Two lengths of T-slot profile lie one on top of the other at the front of a field robot, and this part has to tie them together from the left side. Four are needed a year.

Use the lower front corner of the bottom profile as datum. That profile is 25 mm wide, 50 mm high and 105 mm long, with side slots centred 12.5 and 37.5 mm up. The top profile is 25 mm square. It starts 50 mm behind the datum and runs on rearward, with its side slot 62.5 mm up. Their left faces are flush. All slots take M6 nuts.

The weight rests directly on the bottom profile. Your part resists the sideways sway of a sensor mast, about 6 N·m around the top profile's length, and stops the two from sliding apart. Expect constant vibration and dust.

Because the faces are flush, a flat plate is enough. It is laser-cut from 4 mm 6061-T6 and tumbled to take off the sharp edges.

At 105 × 75 mm it covers the side of the bottom profile and the first 55 mm of the top one. Two 6.6 mm holes in each profile, 65 and 90 mm from the front, form a square pattern that resists turning. A third hole reaches the bottom profile 15 mm from the front. Two more holes ahead of the top profile's end are spare.

Sway towards the plate is the harder case: the profiles pivot on their near edges and bend the plate. Across the 55 mm overlap, less two holes, the section modulus is 111 mm³, so 6 N·m gives 54 MPa.

The thickness suits the screws: an M6 × 10 has 6 mm left to reach into its slot nut.

The part in build123d (millimetres):

```python
"""Joining plate."""

from build123d import *

CLEAR = {3: 3.4, 4: 4.5, 5: 5.5, 6: 6.6, 8: 9}
BAR = 25
RISER_L = 105
JOINT_T = 4
JOINT_HOLES = [(y, z) for y in (65, 90) for z in (1.5 * BAR, 2.5 * BAR)] + [(15, 1.5 * BAR)]
JOINT_SPARE_HOLES = [(y, 2.5 * BAR) for y in (15, 40)]

with BuildPart() as plate:
    with BuildSketch():
        RectangleRounded(RISER_L, 3 * BAR, 2, align=Align.MIN)
        with Locations(*JOINT_HOLES, *JOINT_SPARE_HOLES):
            Circle(CLEAR[6] / 2, mode=Mode.SUBTRACT)
    extrude(amount=JOINT_T)

result = plate.part
```
